An air brake on a rotary table's spindle squeezes thin discs with two pistons in tandem. This part guides both pistons and separates their air rooms. Depths run back from the housing's brake face.

- Housing bore: 134 mm to depth 15.5, 135.5 mm to 26.3, then 137 mm. A 4 mm vent port enters at 19 and 4 mm air ports at 28.5. No O-ring may rub across a port during assembly.
- Front end: clamps the rim of a disc whose back lies at 1.0, supported from 127 mm diameter outward.
- Rear end: a cover presses on it at 28.5, out to 130 mm diameter. The cover is also the pistons' rest stop.
- Front piston: 123.9 mm, from 1.8 to 12.8.
- Rear piston: 69.9 mm stem from 12.8, 123.9 mm head from 21 to 28.5.
- Both move 0.6 mm forward under 5.5 to 7 bar behind each; the room ahead of the rear head is vented.
- 1,000 a year.

Two pistons need two smooth bores and a sealed wall between them. I turn the part from C45 tube, then blacken and oil it for the sliding seals.

The 124 mm bores, cut from both ends, leave a 6 mm wall with a 70 mm hole for the stem. Its 3.2 mm O-ring groove keeps 1.4 mm on each side. At 7 bar, taken as a strip 27 mm long, the wall sees 6 × (0.7 × 27² / 2) / 6² = 43 MPa at its root.

The outside steps from 133.94 to 135.44 mm. Uncompressed, the two outer O-rings stand 135 and 136.5 mm across, so each passes the wider bore ahead of its seat, and the port there, without touching.

A 1.5 mm vent hole sits just ahead of the step, where a 0.8 mm gap leads round to the housing's port.

The 27.5 mm length fills the space from disc to cover. Its end faces are held to ±0.025 mm because they place the pistons' stop.

The part in OpenSCAD (millimetres):

```openscad
// Brake cylinder. z runs back from its front end, which lies at depth 1.0.
// BRAKE_Y, STOP_Y and CYLINDER_Y count from the table's front face, 111.5 ahead of the brake face.

$fn = 360;

SLIP = 0.06;
RUNNING = 0.1;
LEAD_IN = 0.8;
GROOVE_W = 3.2;
STATIC = 2;
SLIDING = 2.15;
BRAKE_Y = 111.5;
DISC_T = 0.4;
SPACER_T = 0.6;
BRAKE_BORE = 134;
VENT_BORE = 135.5;
PISTON_D = 124;
STEM_D = 70;
STOP_Y = 140;
CYLINDER_Y = BRAKE_Y + SPACER_T + DISC_T;
STEM_GLAND_D = STEM_D - RUNNING + 2 * SLIDING;
CYLINDER_L = STOP_Y - CYLINDER_Y;
WALL_START = 12.5;
WALL_END = 18.5;
WALL_GROOVE = 13.9;
CYLINDER_GROOVES = [4, 21.5];
VENT_D = 1.5;
VENT_Z = 19.4;
CYLINDER_STEP = 20.3;

// Half section: x is the radius, y the height
module section() {
    brake_r = (BRAKE_BORE - SLIP) / 2;
    vent_r = (VENT_BORE - SLIP) / 2;
    piston_r = PISTON_D / 2;

    difference() {
        polygon([
            // front end
            [STEM_D / 2, WALL_START],
            [piston_r, WALL_START],
            [piston_r, LEAD_IN],
            [piston_r + LEAD_IN, 0],
            [brake_r - LEAD_IN, 0],
            [brake_r, LEAD_IN],
            // outside, with its step
            [brake_r, CYLINDER_STEP],
            [vent_r, CYLINDER_STEP],
            [vent_r, CYLINDER_L - LEAD_IN],
            // rear end
            [vent_r - LEAD_IN, CYLINDER_L],
            [piston_r + LEAD_IN, CYLINDER_L],
            [piston_r, CYLINDER_L - LEAD_IN],
            [piston_r, WALL_END],
            [STEM_D / 2, WALL_END]
        ]);
        groove(STEM_D - 1, STEM_GLAND_D, WALL_GROOVE);
        groove(BRAKE_BORE - 2 * STATIC, BRAKE_BORE, CYLINDER_GROOVES[0]);
        groove(VENT_BORE - 2 * STATIC, VENT_BORE, CYLINDER_GROOVES[1]);
    }
}

module groove(inner, outer, z, width = GROOVE_W) {
    translate([inner / 2, z])
        square([(outer - inner) / 2, width]);
}

difference() {
    rotate_extrude()
        section();

    // vents the room before the rear piston
    translate([0, 0, VENT_Z])
        rotate([0, 90, 0])
            cylinder(d = VENT_D, h = BRAKE_BORE / 2, $fn = 48);
}
```
